First link of a robot finger that one cord closes and springs open. Datum: the knuckle's axis, z along the finger, y toward the grip.

- Palm: a fork 6.6 mm wide at the axis and 8.8 mm behind it.
- Next link: hinge at z 30.5, with an eye 6.2 mm wide and 3.3 mm in radius on a 7.8 mm tongue.
- Both hinges: 2.98 mm screw shoulders, 10 mm long, with M2 nuts. Travel 0 to 90°.
- Cord: 0.8 mm, in the middle plane, from a point 2 mm beside it at (y, z) (2.5, -25). Bend radius 2.4 mm or more, on separate rollers 4.6 × 2 mm with 1.5 × 8 mm pins.
- Springs: 4 mm across, at y -5.2; both hook on one 1.5 mm cross pin at z 10.
- Load: 0.3 N m at the knuckle from about 60 N of cord; 120 N at the drive's peak, and up to 170 N when a blocked finger makes the spool's clutch slip.
- Neighbouring fingers: 22 mm apart.
- 160 a year.

The link needs forks, curved ways and crossing holes in one small body, so it is sintered in PA12, on its side. The hinge bores and pin holes are then finished in a jig. Nylon runs directly on the steel shoulder.

The knuckle's torque needs the cord well forward of the axis. Over the bare 3.3 mm eye its lever would be 3.7 mm, and 0.3 N m would take 81 N. A drum of 5.4 mm radius on the eye makes the lever 5.8 mm and the pull 52 N before friction.

Past the drum the cord runs in a groove 2.4 mm wide, behind two rollers at z 12 and z 22.3. A 4.6 mm way behind the hinges takes the springs. A window joins it to the groove, so that a hook tool can pull a spring to its pin.

Behind each hinge the tongue's heel lands on the fork's floor, at z 1.2 and z 31.3, and stops it straight. The sloped shoulders stay 0.3 mm clear. The body is 16.4 mm wide at the knuckle and narrows toward the tip.

The part in build123d (millimetres):

```python
"""Root segment."""

import functools
import math
from build123d import *

GAP = 0.3  # running gap between printed faces
SIDE_GAP = 0.2  # beside a tongue
SKIM = 0.02
FAR = 20  # a cutter's reach past a digit
LOW = (Align.CENTER, Align.CENTER, Align.MIN)
HIGH = (Align.CENTER, Align.CENTER, Align.MAX)
CLEAR = {2.5: 2.9, 3: 3.4}  # clearance holes by thread
ROOT_L = 30.5
DIGIT_N = (2.3, 2.8)  # fullness of a digit's section: back, gripping side
STUB = (8.2, -9, 7)
ROOT_ROWS = [(-4, *STUB[:2], 9.5), (12, *STUB[:2], 9.5), (25, 7, -8.8, 7.4), (38, 6.3, -8.7, 6.5)]
DIMPLE_D, DIMPLE_Y, DIMPLE_Z = 3.5, -8.55, 22  # on the root segment's back
KNUCKLE, MIDDLE_JOINT, END_JOINT = (8.4, 1.2, 6.3, -7.3, 7, 12), (7.8, 0.8, 6, -6, 4.6, 8.2), (6.7, 0, 5.4, -4.6, 3.8, 7.4)
NARROW_SLOT = (3.8, -9.5)  # goes on behind the end joint's slot
CHEEK_R, CHEEK_SLOPE = 6.8, 15
EYE_R, EYE_W = 3.3, 6.2  # the tongue's bearing
PIVOT_BORE = 3.02
PIVOT_L = 10
PIVOT_SEAT = -5.4
PIVOT_THREAD_L = 2
PIVOT_HEAD = (5, 2)
NUT_FLATS, NUT_H = 4, 1  # ISO 4035 M2
EYE_ROOM, NUT_SEAT = EYE_W / 2 + SIDE_GAP, PIVOT_SEAT + PIVOT_L
WAY_W, WAY_FLOOR, WAY_FROM = 2.4, 0.7, 2.4  # the cord's groove: its width, its floor's y and the z where it begins
GUIDE_L = 8
GUIDE_HOLE = 1.55
DRUM_R, DRUM_HEEL = 5.4, -1.5  # on a root segment's eye, it holds the cord forward while the knuckle is straight
SPRING_WAY = 4.6
SPRING_Y = -5.2
ANCHOR_D = 1.5
ROOT_ANCHOR_Z = 10
MIDDLE_ANCHOR_Z = 8.5
HOOK = 1
HOOK_ROOM = 3
SPRING_WIRE = 0.45  # thin enough to be bent round an eye at every stroke
MIDDLE_SPRING = (SPRING_WIRE, 35, 23, ROOT_L - ROOT_ANCHOR_Z + MIDDLE_ANCHOR_Z + 2 * HOOK)


def facing(at, way):
    """A place at a point, with its z along a direction."""
    return Plane(at, z_dir=way).location


def bore(place, d, depth, above=0):
    """A flat-bottomed hole in the part being built, down from a place."""
    with Locations(place * Pos(0, 0, above)):
        Cylinder(d / 2, depth + above, align=HIGH, mode=Mode.SUBTRACT)


def channel(start, end, d, past=0):
    """A straight round way between two points."""
    start, end = Vector(start), Vector(end)
    bore(facing(start, start - end), d, (end - start).length + past, past)


def eased(rows, count):
    """Rows at even steps, on curves that pass through the given ones and never overshoot them."""
    steps = [math.hypot(b[0] - a[0], max(abs(v - u) for u, v in zip(a[1:], b[1:]))) for a, b in zip(rows, rows[1:])]
    rates = [[(v - u) / h for u, v in zip(a, b)] for a, b, h in zip(rows, rows[1:], steps)]
    slopes = [rates[0], *([2 * p * q / (p + q) if p * q > 0 else 0 for p, q in zip(a, b)] for a, b in zip(rates, rates[1:])), rates[-1]]
    out = []
    for i in range(count):
        s, k = i * sum(steps) / (count - 1), 0
        while k < len(steps) - 1 and s > steps[k]:
            s, k = s - steps[k], k + 1
        t, h = s / steps[k], steps[k]
        out.append([(1 + 2 * t) * (1 - t) ** 2 * a + t * (1 - t) ** 2 * h * p + t * t * (3 - 2 * t) * b + t * t * (t - 1) * h * q for a, b, p, q in zip(rows[k], rows[k + 1], slopes[k], slopes[k + 1])])
    return out


def oval(z, x0, x1, y0, y1, n=2.1, n_front=None):
    """A closed section at height z. n: 2 an ellipse, 3 full."""
    points = []
    for k in range(24):
        c, s = math.cos(math.radians(15 * k + 97.5)), math.sin(math.radians(15 * k + 97.5))
        power = n_front if n_front and s > 0 else n
        r = (abs(c) ** power + abs(s) ** power) ** (-1 / power)
        points.append(Vector((x0 + x1 + (x1 - x0) * r * c) / 2, (y0 + y1 + (y1 - y0) * r * s) / 2, z))
    return Wire([Edge.make_spline(points, periodic=True, parameters=list(range(25)))])


def skin(rows, wall=0, count=16):
    """A smooth solid through rows of ovals, or the room inside its wall."""
    return Solid.make_loft([oval(z, x0 + wall, x1 - wall, y0 + wall, y1 - wall, *n) for z, x0, x1, y0, y1, *n in eased(rows, count)])


def digit_skin(rows, count=10):
    return skin([(z, -half, half, back, front, *DIGIT_N) for z, half, back, front in rows], count=count if len(rows) > 2 else 2)


def block(x0, x1, y0, y1, z0, z1):
    return Solid.make_box(x1 - x0, y1 - y0, z1 - z0, Plane((x0, y0, z0)))


def across(outline, width, radius=0, mode=Mode.ADD):
    """An outline in y and z, with a circle about the hinge added or cut, drawn out along x."""
    with BuildPart() as prism:
        with BuildSketch(Plane.YZ) as shape:
            Polygon(*outline, align=None)
            if radius:
                Circle(radius, mode=mode)
        extrude(shape.sketch, amount=width / 2, both=True)
    return prism.part


MITRE = GAP * math.sqrt(2)  # the faces that meet at a quarter turn stand back by this
HINGE = facing((0, 0, 0), (-1, 0, 0))


def cheek(radius, mitre):
    """Side view of a fork's cheek: round toward the grip, a slope toward the back."""
    a = math.radians(CHEEK_SLOPE)
    return [(-FAR, -FAR), (FAR, -FAR), (FAR, mitre - FAR + 1), (1, mitre), (0, 0), (-radius * math.sin(a), radius * math.cos(a)), (-FAR, radius / math.cos(a) - FAR * math.tan(a))]


def guide(joint, side=1):
    """The place of the cord's roller and its pin, past a hinge or before it."""
    return Pos(0, joint[4], side * joint[5]) * Rot(0, 90, 0)


def guide_hole(place, stock):
    bore(place, GUIDE_HOLE - stock, GUIDE_L / 2, FAR / 2)


def drum(play=0):
    """The knuckle's drum, or the room that it sweeps."""
    back, low = (DRUM_HEEL - play, -FAR) if play else (WAY_FLOOR - 1, DRUM_HEEL)
    return across([(back, low), (FAR, low), (FAR, FAR), (back, FAR)], WAY_W + 2 * play, DRUM_R + play, Mode.INTERSECT)


@functools.cache
def tongue_waste(joint):
    """What is cut from a segment's near end to leave its tongue and eye."""
    width, heel = joint[:2]
    tongue = [(-FAR, heel), (heel - MITRE, heel), (FAR, FAR + MITRE), (-FAR, FAR + MITRE)]
    with BuildPart() as waste:
        add(across(cheek(CHEEK_R + GAP, 0), 2 * FAR, CHEEK_R + GAP))
        add(across([(-MITRE, 0), (0, -FAR), (FAR, -FAR), (FAR, FAR + MITRE)], 2 * FAR))
        add(across(tongue, width, EYE_R + SIDE_GAP, Mode.SUBTRACT), mode=Mode.SUBTRACT)
        add(across(tongue, EYE_W, EYE_R), mode=Mode.SUBTRACT)
    return waste.part


@functools.cache
def fork_waste(joint, span=2 * FAR):
    """What is cut from a far end to leave two cheeks and the spring's slot."""
    width, heel, slot, slot_from = joint[:4]
    room = [(-FAR, heel), (0, heel), (0, -MITRE), (FAR, -FAR - MITRE), (FAR, FAR), (-FAR, FAR)]
    with BuildPart() as waste:
        add(block(-span / 2, span / 2, -FAR + 1, FAR / 2, -FAR / 2 - 1, FAR))
        add(across(cheek(CHEEK_R, -1 - MITRE), 3 * FAR, CHEEK_R), mode=Mode.SUBTRACT)
        add(across(room, width + 2 * SIDE_GAP, EYE_R - 0.1, Mode.SUBTRACT) & block(-FAR, FAR, -FAR + 1, FAR / 2, -FAR, FAR))
        add(across(room, 2 * EYE_ROOM, EYE_R + GAP) & block(-FAR, FAR, -FAR + 1, FAR / 2, -FAR, FAR))
        add(block(-slot / 2, slot / 2, -FAR + 1, 0.1 - EYE_R, slot_from, heel + 1))
        if joint == END_JOINT:
            add(block(-NARROW_SLOT[0] / 2, NARROW_SLOT[0] / 2, -FAR + 1, SPRING_Y, NARROW_SLOT[1], heel))
    return waste.part


def hinge_axis(side):
    """A place on a hinge, its z toward the screw's head and its x toward the grip."""
    return Plane((0, 0, 0), x_dir=(0, 1, 0), z_dir=(side, 0, 0)).location


@functools.cache
def pivot_waste(stock, side=-1, slotted=False):
    """The hinge screw's bore, its head's recess and its nut's; where the far cheek has no free side, the nut drops in from the gripping side."""
    with BuildPart() as waste:
        Cylinder((PIVOT_BORE - stock) / 2, -2 * PIVOT_SEAT)
        with Locations((0, 0, -PIVOT_SEAT)):
            Cylinder(PIVOT_HEAD[0] / 2 + SIDE_GAP, FAR / 2, align=LOW)
        with BuildSketch(Plane.XY.offset(-NUT_SEAT)) as pocket:
            RegularPolygon((NUT_FLATS + SIDE_GAP) / 2, 6, major_radius=False)
            if slotted:
                Rectangle(FAR / 2, NUT_FLATS + SIDE_GAP, align=(Align.MIN, Align.CENTER))
        extrude(pocket.sketch, amount=-NUT_H - GAP if slotted else -FAR / 4)
        with Locations((0, 0, -NUT_SEAT)):
            Cylinder(CLEAR[3] / 2, PIVOT_THREAD_L + 1, align=HIGH)
        if slotted:
            add(block(EYE_R, FAR / 2, -(NUT_FLATS + SIDE_GAP) / 2, (NUT_FLATS + SIDE_GAP) / 2, -NUT_SEAT, -EYE_ROOM))
    return hinge_axis(side) * waste.part


def anchor(z):
    """The place of a spring's cross pin."""
    return Pos(0, SPRING_Y, z) * HINGE


def segment(rows, near, far, length, anchor_z, spring, stock):
    """The window in the cord's groove reaches from the slack loop of the outer spring to the pin that it is pulled to."""
    _, _, free, fitted = spring
    with BuildPart() as link:
        add(digit_skin(rows))
        add(tongue_waste(near), mode=Mode.SUBTRACT)
        add(Pos(0, 0, length) * fork_waste(far), mode=Mode.SUBTRACT)
        add(Pos(0, 0, length) * pivot_waste(stock), mode=Mode.SUBTRACT)
        add(block(-WAY_W / 2, WAY_W / 2, WAY_FLOOR, FAR, WAY_FROM, length), mode=Mode.SUBTRACT)
        add(block(-WAY_W / 2, WAY_W / 2, SPRING_Y, WAY_FLOOR, anchor_z - HOOK_ROOM, anchor_z + fitted - free + HOOK), mode=Mode.SUBTRACT)
        if near == KNUCKLE:
            add(drum())
            bore(facing((0, DIMPLE_Y, DIMPLE_Z), (0, -1, 0)), DIMPLE_D, 0, 1)
        bore(HINGE, PIVOT_BORE - stock, EYE_W, EYE_W)
        channel((0, SPRING_Y, -EYE_R), (0, SPRING_Y, length), SPRING_WAY, 1)
        bore(anchor(anchor_z), ANCHOR_D - stock, FAR, FAR)
        for place in guides(near, far, length):
            guide_hole(place, stock)
    return link.part


def guides(near, far, length):
    return guide(near), Pos(0, 0, length) * guide(far, -1)


ROOT_LINK = (KNUCKLE, MIDDLE_JOINT, ROOT_L)
stock = SKIM

result = segment(ROOT_ROWS, *ROOT_LINK, ROOT_ANCHOR_Z, MIDDLE_SPRING, stock)
```
